- Four corner posts tie a robot's base plate to the chamber flange above it. One design should serve all four.
- Datum: turn axis, top of base plate; x right, y to the rear.
- The flange's underside is at z = 785. Two side walls of that height stand beside the posts and end at y = ±140.
- Both plates have holes for M12 at x = ±395, y = ±167.
- The lift carriage sweeps out to x = ±345.
- Rear right post: two flat sensors, 8 mm thick with 4 mm range, face the carriage at y = 167, z = 353 and 696; each has two M3 screws, 20 mm apart in height.
- Front left post: M6 spacers of a cable guard at x = -375, z = 145 and 625.
- Load: 45 kN pull, shared by the four.
- Dry indoor air; 120 a year.

Length matters most. If a post differs from the walls, the flange is bent when its screws are tightened. I mill the posts from S235 to the walls' 785 mm.

The section is 60 x 50 mm. It leaves 2 mm to the wall and 10 mm to the carriage, and an 8 mm sensor then looks at the carriage across about 2 mm. Strength is no issue: 11 kN on some 2,890 mm2 beside the thread is 4 MPa, and as the screws pull 10 mm off centre, bending adds about 4 more.

Each end has an M12 thread 24 mm deep, set 10 mm off centre toward the outside. A post turned end for end therefore fits the opposite side, and one drawing covers four corners. Every post gets the sensors' M3 and the guard's M6 holes, though only one post uses each set. Three M8 holes share the guard's face. The threads and both end faces are masked for painting: paint on the ends would alter the length, and creep under the screws' grip.

The part in CadQuery (millimetres):

```python
"""Frame upright."""

import cadquery as cq


def both(*values):
    return [sign * v for v in values for sign in (-1, 1)]


STAND_H = 1250
BASE_Z = 376
BASE_T = 39
FLANGE_T = 50
FLOOR_Z, FLANGE_Z = BASE_Z + BASE_T, STAND_H - FLANGE_T
FRAME_H = FLANGE_Z - FLOOR_Z
UPRIGHT_W = 60
UPRIGHT_D = 50
UPRIGHT_SCREW = 10
UPRIGHT_HOLES = [545, 605, 830]
GUARD_SCREW_Z = [560, 1040]
GUARD_SCREW_X = 10
SENSOR_PITCH = 20
LIFT_STROKE = 300
LIMIT_AT = 2
CARRIAGE_Z = 1070
CARRIAGE_T = 39
CARRIAGE_TOP = CARRIAGE_Z + CARRIAGE_T

LIFT_SENSOR_Z = [CARRIAGE_TOP + LIMIT_AT, CARRIAGE_Z - LIFT_STROKE - LIMIT_AT]


def make_frame_upright():
    """About its middle, as the front left one stands. The constants' heights count from the ground, 415 below the top of the base plate (FLOOR_Z)."""
    middle = FLOOR_Z + FRAME_H / 2
    top = cq.Workplane("XY", origin=(0, 0, FRAME_H / 2))
    bottom = cq.Workplane("XY", origin=(0, 0, -FRAME_H / 2))
    front = cq.Workplane("XZ", origin=(0, -UPRIGHT_D / 2, 0))
    side = cq.Workplane("YZ", origin=(UPRIGHT_W / 2, 0, 0))

    # Plain holes; a tapped hole is drawn at its major diameter.
    return (
        cq.Workplane("XY")
        .box(UPRIGHT_W, UPRIGHT_D, FRAME_H)
        .copyWorkplane(top)
        .pushPoints([(-UPRIGHT_SCREW, 0)])
        .circle(12 / 2)
        .cutBlind(-24)
        .copyWorkplane(bottom)
        .pushPoints([(-UPRIGHT_SCREW, 0)])
        .circle(12 / 2)
        .cutBlind(24)
        .copyWorkplane(front)
        .pushPoints([(GUARD_SCREW_X, z - middle) for z in GUARD_SCREW_Z])
        .circle(6 / 2)
        .cutBlind(-12)
        .copyWorkplane(front)
        .pushPoints([(-GUARD_SCREW_X, z - middle) for z in UPRIGHT_HOLES])
        .circle(8 / 2)
        .cutBlind(-12)
        .copyWorkplane(side)
        .pushPoints([(0, z + dz - middle) for z in LIFT_SENSOR_Z for dz in both(SENSOR_PITCH / 2)])
        .circle(3 / 2)
        .cutBlind(-9)
    )


result = make_frame_upright()
```
